This is the rotating cylinder block of an oil pump at 350 bar and 1,500 rpm. Distances run from its valve face along the shaft.
- Nine hard steel pistons, 24.96 mm, on a 104 mm circle. They come to 11 mm from the face and stroke 31.8 mm.
- Shaft spline: module 1.5, 30 teeth, 25°, present from 101 to 137 mm; torque 780 Nm. The pistons' side force, up to 26 kN, acts at 116 mm.
- A ball guide with a 59 mm bore slides on the barrel from 108 to 132 mm.
- Three 5 mm pins on radius 33.1 run from 108 to 68 mm, pushed by a spring 67 mm across and 55 long between 3 mm washers, held by a 68 mm DIN 472 clip.
- Valve plate: 140 mm across, kidneys 10 mm wide on radius 51. The barrel must seal there without tipping.
- 2,000 needed yearly.

Hard pistons can run straight in nitrided ductile iron, so the bores need no bushes. The barrel is turned to 144 mm, stress-relieved, bored and fine-reamed. Each blind bore ends in a relief 6 mm long where the reamer runs out.

The wall between bore and spring room is 5.5 mm, and 5.1 at the relief. There the mean hoop stress is about 35 × 25.8 / (2 × 5.1) = 89 MPa. In so thick a wall it peaks at the bore's surface, at about 35 × (18² + 12.9²) / (18² − 12.9²) = 109 MPa.

The hub ends 131 mm from the valve face. That leaves 30 mm of engaged spline centred on the 116 mm plane, so the side force does not tip the barrel. The spline is broached right through into the spring room.

On the valve face, 3 mm lands seal each side of the kidneys. A drained groove surrounds them, and six pads out to radius 70 steady the barrel without adding oil pressure. The face is lapped last.

CAD program (build123d, mm):

```python
"""Barrel. z runs along the shaft toward the valve face, which lies at z = 209: a point d mm from that face is at z = 209 - d."""

from collections import namedtuple
from math import acos, cos, degrees, pi, radians, sin, tan
from build123d import *

PLAY = 0.04  # running fits, off the inner piece's diameter
BARREL_CLIP_T = 2.5
CLIP_PLAY = 0.15
CLIP_GROOVE_DEPTH = 1.5
PISTONS = 9
BORE_D = 25
PITCH_R = 52
PIVOT_X = 93
GUIDE_BACK = 8
BARREL_D, BARREL_HUB_D, BARREL_HUB_X, BARREL_X, BORE_END_X, VALVE_X = 144, 59, 78, 115, 199, 209
HUB_FILLET, RELIEF, RELIEF_L = 1, 0.4, 6  # reamer or hone runs out in a relief at the floor of each blind bore
SPRING_ROOM_D = 68
SPRING_ROOM_X = 139
BARREL_CLIP_X = 202
LOAD_PIN_R, LOAD_PIN_D, LOAD_PIN_L = 33.1, 5, 40
KIDNEY_R, KIDNEY_W, KIDNEY_ARC, LAND_W, LAND_H = 51, 10, 14, 3, 1  # the oil film on the lands bears 91% of the barrel's thrust
GUTTER_W, SUPPORT_PADS = 5, 6  # drained pads outside the lands keep the barrel from tipping
VALVE_D = 140
MODULE = 1.5
TEETH = 30
FLANK = 25
SPLINE_BORE = 43
SPLINE_D = MODULE * (TEETH + 2)
FLANK_PLAY = 0.2  # degrees: lets the barrel settle flat on the valve plate
LEAD_L = 1  # 30 degree entry cones for seals and pistons
LEAD = LEAD_L * tan(radians(30))
WASHER_X = PIVOT_X + GUIDE_BACK + LOAD_PIN_L
Drilling = namedtuple("Drilling", "name mouths way d depth tap sink ream lead", defaults=(None, None, False, False))
POINT = 0.18
REAM_STOCK = 0.2
REAM_ROOM = 0.5
WAYS = {"+X": (1, 0, 0), "-X": (-1, 0, 0), "+Y": (0, 1, 0), "-Y": (0, -1, 0), "+Z": (0, 0, 1), "-Z": (0, 0, -1)}


def polar(r, angle):
    return r * cos(radians(angle)), r * sin(radians(angle))


LAND_IN, LAND_OUT = KIDNEY_R - KIDNEY_W / 2 - LAND_W, KIDNEY_R + KIDNEY_W / 2 + LAND_W
HUB_R = (BARREL_HUB_D - 2 * PLAY) / 2
BARREL = [(HUB_R, BARREL_HUB_X), (HUB_R, BARREL_X - HUB_FILLET), (HUB_R + HUB_FILLET, BARREL_X, -HUB_FILLET), (BARREL_D / 2 - 1, BARREL_X), (BARREL_D / 2, BARREL_X + 1),
          (BARREL_D / 2, VALVE_X - 2), (VALVE_D / 2, VALVE_X)]
BARREL_BORE = [(SPLINE_BORE / 2, BARREL_HUB_X), (SPLINE_BORE / 2, SPRING_ROOM_X), (SPRING_ROOM_D / 2, SPRING_ROOM_X),
               (SPRING_ROOM_D / 2, VALVE_X - LAND_H), (LAND_IN, VALVE_X - LAND_H), (LAND_IN, VALVE_X)]
BARREL_GROOVE = (SPRING_ROOM_D / 2 + CLIP_GROOVE_DEPTH, BARREL_CLIP_X - CLIP_PLAY, BARREL_CLIP_T + CLIP_PLAY)


def turned(outline, *grooves):
    """Solid of revolution about z under an outline."""
    points = [(0, outline[0][1]), *outline, (0, outline[-1][1]), (0, outline[0][1])]
    with BuildPart() as part:
        with BuildSketch(Plane.XZ):
            with BuildLine():
                for a, b in zip(points, points[1:]):
                    if len(b) == 3:
                        RadiusArc(a[:2], b[:2], -b[2])
                    elif a[:2] != b:
                        Line(a[:2], b)
            make_face()
            for root, z, width in grooves:
                with Locations((root, z)):
                    Rectangle(root, width, align=Align.MIN, mode=Mode.SUBTRACT)
        revolve(axis=Axis.Z)
    return part.part


def ring(outside, bore, length, z=0):
    with BuildPart() as part:
        with BuildSketch(Plane.XY.offset(z)):
            Circle(outside / 2)
            if bore:
                Circle(bore / 2, mode=Mode.SUBTRACT)
        extrude(amount=length)
    return part.part


def drilled(holes, point=POINT):
    """What the drills, taps and counterbores of these holes take away."""
    cuts = []
    for hole in holes:
        steps = [(s[0], s[-1]) for s in (hole.sink, hole.tap) if s] + [(hole.d, hole.depth)]
        if hole.ream:
            steps.append((hole.d - REAM_STOCK, hole.depth + REAM_ROOM))
        tops = [0] + [depth for _, depth in steps]
        outline = [(d / 2, z) for (d, depth), top in zip(steps, tops) for z in (top, depth)]
        if hole.lead:
            outline[:1] = [(outline[0][0] + LEAD, 0), (outline[0][0], LEAD_L)]
        tool = turned(outline + [(0, tops[-1] + point * steps[-1][0])])
        cuts += [Plane(mouth, z_dir=WAYS[hole.way]) * tool for mouth in hole.mouths]
    return cuts


def kidney(middle, arc, width):
    """Curved slot on the port circle."""
    with BuildSketch() as sketch:
        with BuildLine(mode=Mode.PRIVATE):
            path = CenterArc((0, 0), KIDNEY_R, middle - arc / 2, arc)
        SlotArc(path, width)
    return sketch.sketch


def half_tooth(r):
    """Half the angle that an involute spline tooth takes at this radius."""
    pressure = acos(MODULE * TEETH / 2 * cos(radians(FLANK)) / r)
    return degrees(pi / 2 / TEETH + tan(radians(FLANK)) - radians(FLANK) - tan(pressure) + pressure)


def hub_spline():
    """Corners of the barrel's broached spline."""
    flank = [(r, half_tooth(r) + FLANK_PLAY) for r in (SPLINE_BORE / 2 + 0.05, MODULE * TEETH / 2, SPLINE_D / 2 + 0.2)]
    gap = [(r, -a) for r, a in flank] + flank[::-1]
    return [polar(r, a + k * 360 / TEETH) for k in range(TEETH) for r, a in gap]


LOAD_PIN_HOLES = Drilling("load pins", [(*polar(LOAD_PIN_R, 60 + 120 * k), BARREL_X) for k in range(3)], "+Z", LOAD_PIN_D + 0.2, WASHER_X - BARREL_X + 2)
CYLINDERS = Drilling("cylinders", [(*polar(PITCH_R, k * 360 / PISTONS), BARREL_X) for k in range(PISTONS)], "+Z", BORE_D, BORE_END_X - BARREL_X, lead=True)
GUTTER_R = LAND_OUT + GUTTER_W / 2


def gutter(z):
    """Drained groove round the sealing land of a face, and the slots between its support pads."""
    with BuildPart() as part:
        with BuildSketch(Plane.XY.offset(z)):
            Circle(LAND_OUT + GUTTER_W)
            Circle(LAND_OUT, mode=Mode.SUBTRACT)
            with PolarLocations(GUTTER_R, SUPPORT_PADS, 180 / SUPPORT_PADS):
                Rectangle(GUTTER_R, GUTTER_W, align=(Align.MIN, Align.CENTER))
        extrude(amount=-LAND_H)
    return part.part


with BuildPart() as part:
    add(turned(BARREL))
    add(turned(BARREL_BORE), mode=Mode.SUBTRACT)
    root, z, width = BARREL_GROOVE
    add(ring(2 * root, 0, width, z), mode=Mode.SUBTRACT)
    add([gutter(VALVE_X), *drilled([CYLINDERS], point=0)], mode=Mode.SUBTRACT)
    with BuildSketch(Plane.XY.offset(BORE_END_X)):
        with PolarLocations(PITCH_R, PISTONS):
            Circle(BORE_D / 2 + RELIEF)
    extrude(amount=-RELIEF_L, mode=Mode.SUBTRACT)
    with BuildSketch(Plane.XY.offset(BORE_END_X)):
        with PolarLocations(0, PISTONS):
            add(kidney(0, KIDNEY_ARC, KIDNEY_W))
    extrude(amount=VALVE_X - BORE_END_X, mode=Mode.SUBTRACT)
    with BuildSketch(Plane.XY.offset(BARREL_HUB_X)):
        Polygon(*hub_spline(), align=None)
    extrude(amount=SPRING_ROOM_X - BARREL_HUB_X, mode=Mode.SUBTRACT)
    add(drilled([LOAD_PIN_HOLES]), mode=Mode.SUBTRACT)

result = part.part
```
